This is the front half of the wall round a driverless cart, 550 wide and 800 long, from 30 to 200 mm above the floor; it is joined to a steel floor plate (top at z 76, corners R58.4, 1.6 inside the skin) and to the rear half at mid-length, y = 0, where a 175 mm wheel turns on each side with its axle at z 87.5 and can rise 8. It must admit a 199 × 96 battery door with a gap of 0.5 all round (−x side, y −212, z 142.5), the fastenings of two charging contacts, in fields of 140 × 20 set 40 apart (+x side, y −226, z 150), a 12 mm docking sensor (+x side, y −126, z 166), two 40 × 22 sensors (end face, x ±138, z 171), a 60 mm sounder (x 0, z 150) and light from corner lamps at z 132.5, and carry a rubber bumper at z 39. Hands touch its edges, the shop's deburring drum takes 300 mm at most, and 200 a year won't pay for a press tool.

With so many openings and no press tool, I cut this wall flat by laser from 1.5 mm DC01 and then roll its two corners to R60, which follows the floor plate. DC01 rolls without cracking and welds to the floor plate and to the other half.

The wheel arches are R100, so a tyre that rises 8 mm still has 4.5 mm above it. That leaves a bridge only 12.5 mm high over each arch, where the halves meet, so the floor plate has to carry the cart's loads. The battery door's opening stops 12 mm short of the arch.

A slot 15 mm high runs round each corner for the lamps. The bumper gets four 4.5 mm screw holes and one 8 mm hole for its lead.

The piece is too long for the drum. Top, skirt and arches are therefore broken by 0.3 mm on the belt grinder, by hand. The belt can't get into the lamp slots and the door opening, so these are broken by 0.3 mm with a file. The file also goes over the four upright ends of the lamp slots, 15 mm each: with only the long edges broken, 60 mm would stay sharp where hands touch it. Powder coat follows once the body is welded.

The part in build123d (millimetres):

```python
"""Front shell."""

from build123d import *

MOTOR_SIDE, CHARGING_SIDE = SIDES = (-1, 1)
SPEAKER_END, PORT_END = ENDS = (-1, 1)
CLEAR = {3: 3.4, 4: 4.5, 5: 5.5, 6: 6.6, 8: 9, 10: 11}  # ISO 273 medium
EDGE_BREAK = 0.3  # on cut edges that a hand meets
BODY_W, BODY_L, CORNER_R = 550, 800, 60
SKIRT_Z, DECK_Z = 30, 200
SHELL_T = 1.5
WELD_GAP = 0.1
SKIN_X, SKIN_Y = BODY_W / 2, BODY_L / 2
ARCH_R = 100
OPENING_R = 4
WINDOW_X, WINDOW_Y, WINDOW_Z, WINDOW_H = 166, 333, 132.5, 15
OBSTACLE_X = 138
OBSTACLE_Z = 171
OBSTACLE_BODY = (40, 22, 16)
OBSTACLE_SCREWS = 48
SOUNDER_Z = 150
SOUNDER_BACK_D = 60
SOUNDER_SCREWS = 64
ANTENNA_THREAD = 12
STOP_D = 40
DOCK_Y, DOCK_Z = -126, 166
PANEL_PLAY = 0.4
BUMPER_Z = 39
CARRIER_SCREWS = (-180, -60, 60, 180)
CARRIER_LEAD_X = 130
LEAD_HOLE = 8
CHARGE_Y = -226
CHARGE_Z = 150
BAR_W = 20
BAR_PITCH = 40
CHARGE_SCREWS = 96
CHARGE_SLOT_L = 140
DOOR_Y = -212
DOOR_Z = 142.5
DOOR_W = 200
DOOR_H = 97
WHEEL_D = 175
AXLE_Z = WHEEL_D / 2


def body_outline(inset):
    with BuildSketch() as outline:
        RectangleRounded(BODY_W - 2 * inset, BODY_L - 2 * inset, CORNER_R - inset)
    return outline.sketch


def arch(radius):
    """The wheel arch in y and z, open at the skirt."""
    with BuildSketch() as opening:
        with Locations((0, AXLE_Z)):
            Circle(radius)
            Rectangle(2 * radius, 2 * radius, align=(Align.CENTER, Align.MAX))
    return opening.sketch


def shell_half(end):
    """One end of the shell, with the openings that both ends have."""
    with BuildPart() as shell:
        with BuildSketch(Plane.XY.offset(SKIRT_Z)):
            add(body_outline(0))
            add(body_outline(SHELL_T), mode=Mode.SUBTRACT)
            with Locations((0, end * SKIN_Y)):
                Rectangle(2 * BODY_W, BODY_L, mode=Mode.INTERSECT)
        extrude(amount=DECK_Z - SKIRT_Z)
        with BuildSketch(Plane.YZ):
            add(arch(ARCH_R))
        extrude(amount=BODY_W, both=True, mode=Mode.SUBTRACT)
        with Locations(*[(s * (WINDOW_X + CORNER_R), end * (WINDOW_Y + CORNER_R), WINDOW_Z) for s in SIDES]):
            Box(2 * CORNER_R, 2 * CORNER_R, WINDOW_H, mode=Mode.SUBTRACT)
        with BuildSketch(Plane.XZ.offset(-end * SKIN_Y)):
            with Locations(*[(s * OBSTACLE_X, OBSTACLE_Z) for s in SIDES]):
                RectangleRounded(OBSTACLE_BODY[0] + PANEL_PLAY, OBSTACLE_BODY[1] + PANEL_PLAY, 3)
                with GridLocations(OBSTACLE_SCREWS, 0, 2, 1):
                    Circle(CLEAR[3] / 2)
            with Locations(*[(x, BUMPER_Z) for x in CARRIER_SCREWS]):
                Circle(CLEAR[4] / 2)
            with Locations((end * CARRIER_LEAD_X, BUMPER_Z)):
                Circle(LEAD_HOLE / 2)
        extrude(amount=SHELL_T, both=True, mode=Mode.SUBTRACT)
    return shell.part


def rolled_front_shell():
    with BuildPart() as shell:
        add(shell_half(SPEAKER_END))
        with BuildSketch(Plane.XZ.offset(SKIN_Y)):
            with Locations((0, SOUNDER_Z)):
                Circle(SOUNDER_BACK_D / 2 + 1)
                with GridLocations(SOUNDER_SCREWS, SOUNDER_SCREWS, 2, 2):
                    Circle(CLEAR[4] / 2)
        extrude(amount=SHELL_T, both=True, mode=Mode.SUBTRACT)
        with BuildSketch(Plane.YZ.offset(-SKIN_X)):
            with Locations((DOOR_Y, DOOR_Z)):
                RectangleRounded(DOOR_W, DOOR_H, OPENING_R)
        extrude(amount=SHELL_T, both=True, mode=Mode.SUBTRACT)
        with BuildSketch(Plane.YZ.offset(SKIN_X)):
            with Locations((CHARGE_Y, CHARGE_Z)):
                with GridLocations(0, BAR_PITCH, 1, 2):
                    SlotOverall(CHARGE_SLOT_L, BAR_W)
                with GridLocations(CHARGE_SCREWS, 0, 2, 1):
                    Circle(CLEAR[5] / 2)
            with Locations((DOCK_Y, DOCK_Z)):
                Circle((ANTENNA_THREAD + PANEL_PLAY) / 2)
        extrude(amount=SHELL_T, both=True, mode=Mode.SUBTRACT)
    return shell.part


rolled = rolled_front_shell()

outline = body_outline(0).wire()
with BuildPart() as shell:
    add(rolled)
    skin = [f for f in shell.faces() if outline.distance_to((f.center().X, f.center().Y)) < WELD_GAP]
    outer = ShapeList(e for f in skin for e in f.edges())
    rims = [e for z in (SKIRT_Z, DECK_Z) for e in shell.edges().filter_by_position(Axis.Z, z, z) if e.length > 2 * SHELL_T]
    arches = [e for e in outer if WELD_GAP < abs(e.center().Y) < ARCH_R + WELD_GAP and e not in rims]
    windows = [e for e in outer.filter_by(Plane.XY) if abs(abs(e.center().Z - WINDOW_Z) - WINDOW_H / 2) < WELD_GAP]
    windows += [e for e in outer.filter_by(Axis.Z) if abs(e.center().Z - WINDOW_Z) < WELD_GAP]  # their upright ends
    openings = [e for f in skin for w in f.inner_wires() if min(w.bounding_box().size.Y, w.bounding_box().size.Z) > STOP_D for e in w.edges()]
    chamfer(rims + arches + windows + openings, EDGE_BREAK)

result = shell.part
```
